- Needed: 18,000 a year of a piece that holds down the edge of a rubber cable lip, so that pulling a cable cannot drag the lip out.
- Datum: the centre line and mid-length of the cable opening, on the back of its steel sheet.
- The lip is 2 mm thick, 40 Shore A (modulus about 1.7 MPa). Its fixed edge lies 29 mm out, and it should be squeezed by a fifth.
- The opening's edge is 22.2 mm out and must stay clear.
- A flange stands up from the sheet, its inner face 31 mm out and 18 mm high. It has holes for 3.2 mm blind rivets 10 mm above the sheet, at mid-length and 200 mm to either side.
- Cage nuts begin 226.8 mm from mid-length.
- Hands and cables touch it.

The flange offers a face to rivet to and the lip needs pressure from above, so the piece is an angle. Galvanised steel 1 mm thick needs no further finish. At this volume I pierce and blank it in a compound die, then fold it.

The foot is 7 mm wide. It reaches from the flange to 24 mm, clear of the opening, and after its bend it presses on a 5 mm band of rubber. The other leg is 15 mm high. The rivet holes lie 8.4 mm above the foot's underside, which puts the foot 1.6 mm off the sheet and squeezes the lip by 0.4 mm.

The rubber cannot spread lengthwise, so that takes about 4/3 × 1.7 × 0.2 × 5 × 448 = 1000 N if it slips under the foot. If it grips, its shape factor of 5 / (2 × 2) = 1.25 raises this by 1 + 1.25² to 2600 N. A fixture good for 2600 N must therefore press the clamp down along its length before it is riveted. At 448 mm long it stays 2.8 mm clear of the cage nuts at each end. Corners are rounded to 2 mm and cut edges broken 0.2 mm, so that they nick neither hand nor rubber.

On the flange's three rivets alone, the clamp is too weak between them. Even 1000 N, or 2.3 N/mm, would bow it up by 2.3 × 200⁴ / (185 × 210,000 × 470) = 0.2 mm, and the lip there keeps only 0.2 to 0.3 mm of its 0.4 mm squeeze. So I give the clamp two more rivet holes, 90 mm to either side of mid-length (at 100 mm a slit parts one of the flanges). I ask the designer of the steel sheet for two holes to match in each flange, of the same size and height as its others. The longest span is then 110 mm, which cuts the bow by (200 / 110)⁴, or 11 times, to 0.02 mm, or to 0.05 mm at 2600 N.

The part in CadQuery (millimetres):

```python
"""Lip clamp. An angle along y; its foot lies on z = 0 and its back on x = 0."""

import cadquery as cq

T = 2
TIP_R = 2
RUBBER_T = 2
CLAMP_L, CLAMP_FOOT, CLAMP_H, CLAMP_T = 448, 7, 15, 1  # an angle riveted to the flange pinches each lip
CLAMP_Y = T + 0.8 * RUBBER_T
CLAMP_BREAK = 0.2  # its cut edges are brushed too, so that they nick neither hand nor lip
RIVETS = (-200, -90, 0, 90, 200)  # close enough to hold the foot down; a slit parts one of the flanges at 100
RIVET_Y = 12
RIVET_HOLE = 3.3


def cut_edges(part, thickness):
    """The edges where the two sides of a sheet meet its narrow cut faces."""
    # Edges across the sheet are as long as it is thick; the bend lines run the full length.
    return part.edges().filter(lambda edge: thickness + 0.01 < edge.Length() < CLAMP_L - 0.01)


part = (
    cq.Workplane("XZ", origin=(0, CLAMP_L / 2, 0))
    .moveTo(-CLAMP_FOOT, 0)
    .lineTo(-2 * CLAMP_T, 0)
    .tangentArcPoint((0, 2 * CLAMP_T), relative=False)
    .lineTo(0, CLAMP_H)
    .lineTo(-CLAMP_T, CLAMP_H)
    .lineTo(-CLAMP_T, 2 * CLAMP_T)
    .tangentArcPoint((-2 * CLAMP_T, CLAMP_T), relative=False)
    .lineTo(-CLAMP_FOOT, CLAMP_T)
    .close()
    .extrude(CLAMP_L)
    .edges("(<X and |Z) or (>Z and |X)")
    .fillet(TIP_R)
    .copyWorkplane(cq.Workplane("YZ"))
    .pushPoints([(y, RIVET_Y - CLAMP_Y) for y in RIVETS])
    .hole(RIVET_HOLE)
)

result = cut_edges(part, CLAMP_T).chamfer(CLAMP_BREAK)
```
